On each side of a robot's wrist a belt drive lies in an open pocket that must be closed to IP65. The pocket's milled rim is 11 mm wide and 286 × 130 mm outside: a half circle of 65 mm radius round the joint axis at one end, a shallow curve with rounded corners at the other, symmetrical about its long axis. It has fourteen M4 threads and a rubber gasket, 0.8 mm thick when closed. Shaft ends stand up to 12 mm above the rim's face. The wrist works among machine parts, so screw heads must not catch. Dealers open it for belt changes. Both sides take the same piece: 600 a year.

IP65 needs a stiff rim and even pressure on the gasket, in a domed shape that can take knocks. A casting in A356 gives a thick rim and a thin roof in one piece, and 600 a year repay its pattern.

The cover follows the pocket's outline and is 18.5 mm high. Its 3.5 mm roof leaves 15 mm inside, so with the gasket the shaft ends clear it by 3.8 mm. The rim is 11 mm wide and is faced flat after casting. Fourteen M4 screws, 46 mm apart along the straight sides, spread the pressure. Their heads sink into 7.5 mm counterbores and bear 7.5 mm above the gasket, with 13 mm bosses giving them metal. A 9 mm radius round the top edge sheds chips and doesn't catch. As the outline is symmetrical, the same casting fits both sides. The walls draft 1°, and so do the bosses inside: straight over their 11 mm of height, they would tear the mould as the pattern is drawn, so they widen from 13 mm at their lower end to 13.4 mm at the roof.

The model, in FreeCAD:

```python
"""Wrist cover. The joint axis is z, and the rim's milled face lies on z = 0."""

import math
import FreeCAD as App
import Part
from FreeCAD import Vector

STOCK = 3  # on each machined face of a casting
CLEARANCE = {3: 3.4, 4: 4.5, 5: 5.5, 6: 6.6, 8: 9, 10: 11, 12: 13.5, 16: 17.5}
Z = Vector(0, 0, 1)


def polar(r, angle, centre=(0, 0)):
    return centre[0] + r * math.cos(math.radians(angle)), centre[1] + r * math.sin(math.radians(angle))


def mirrored(half):
    """A whole outline from its half on the side of +v."""
    return [*half, *((p[0], -p[1], *p[2:]) for p in reversed(half) if p[1])]


FORK_HALF = 65
FORK_REAR = 221
RIM = 11
CHEEK_TAIL = 14
CHEEK_CORNER = 22
COVER_THICK, COVER_WALL, COVER_EDGE, COVER_SCREW_SEAT, COVER_BOSS = 18.5, 3.5, 9, 7.5, (13, 4)
COVER_SCREWS = mirrored([(FORK_REAR - 6, 0), (200.5, 56), *((159 - 46 * k, 59) for k in range(4)), polar(59, 119), (-59, 0)])
DRAFT = math.tan(math.radians(1))


def cheek_outline(inset, z):
    """The outline of the pocket's rim, which the cover shares."""
    tail = (FORK_HALF ** 2 + CHEEK_TAIL ** 2) / (2 * CHEEK_TAIL)  # radius of the rear arc
    tail_x = FORK_REAR - tail
    corner_y = FORK_HALF - CHEEK_CORNER
    angle = math.degrees(math.asin(corner_y / (tail - CHEEK_CORNER)))  # where the rear arc meets a corner
    corner_x = polar(tail - CHEEK_CORNER, angle, (tail_x, 0))[0]
    r = FORK_HALF - inset

    def arc(centre, radius, start, end):
        points = [Vector(*polar(radius - inset, a, centre), z) for a in (start, (start + end) / 2, end)]
        return Part.Arc(*points).toShape()

    return Part.Wire([
        arc((0, 0), FORK_HALF, 90, 270),
        Part.LineSegment(Vector(0, -r, z), Vector(corner_x, -r, z)).toShape(),
        arc((corner_x, -corner_y), CHEEK_CORNER, -90, -angle),
        arc((tail_x, 0), tail, -angle, angle),
        arc((corner_x, corner_y), CHEEK_CORNER, angle, 90),
        Part.LineSegment(Vector(corner_x, r, z), Vector(0, r, z)).toShape(),
    ])


def drafted(inset, bottom, top, radius):
    """The outline drawn up with its draft, and rounded at the top."""
    body = Part.makeLoft([cheek_outline(inset, bottom), cheek_outline(inset + (top - bottom) * DRAFT, top)], True, True)
    return body.makeFillet(radius, [e for e in body.Edges if e.CenterOfMass.z > top - 0.01])


def cover_outside():
    return drafted(0, -STOCK, COVER_THICK, COVER_EDGE)


def cover_room():
    room = drafted(RIM, -STOCK - 1, COVER_THICK - COVER_WALL, 2)
    bosses = []  # metal round the counterbores
    for x, y in COVER_SCREWS:
        r = COVER_BOSS[0] / 2
        # their draft widens them toward the roof
        boss = Part.makeCone(r, r + COVER_THICK * DRAFT, COVER_THICK, Vector(x, y, COVER_BOSS[1]))
        boss.rotate(Vector(x, y, 0), Z, math.degrees(math.atan2(y, x)))  # keeps the seam inside the rim
        bosses.append(boss)
    return room.cut(bosses)


part = cover_outside().cut(cover_room())

# Milled face of the rim
part = part.cut(Part.makeBox(310, 150, STOCK + 1, Vector(78 - 310 / 2, -150 / 2, -STOCK - 1)))

# Counterbored holes for the M4 cap screws
holes = [Part.makeCylinder(CLEARANCE[4] / 2, COVER_SCREW_SEAT + 2, Vector(x, y, -1)) for x, y in COVER_SCREWS]
sinks = [Part.makeCylinder(7.5 / 2, COVER_THICK - COVER_SCREW_SEAT + 1, Vector(x, y, COVER_SCREW_SEAT)) for x, y in COVER_SCREWS]
part = part.cut(sinks).cut(holes)

result = part
Part.show(result)
```
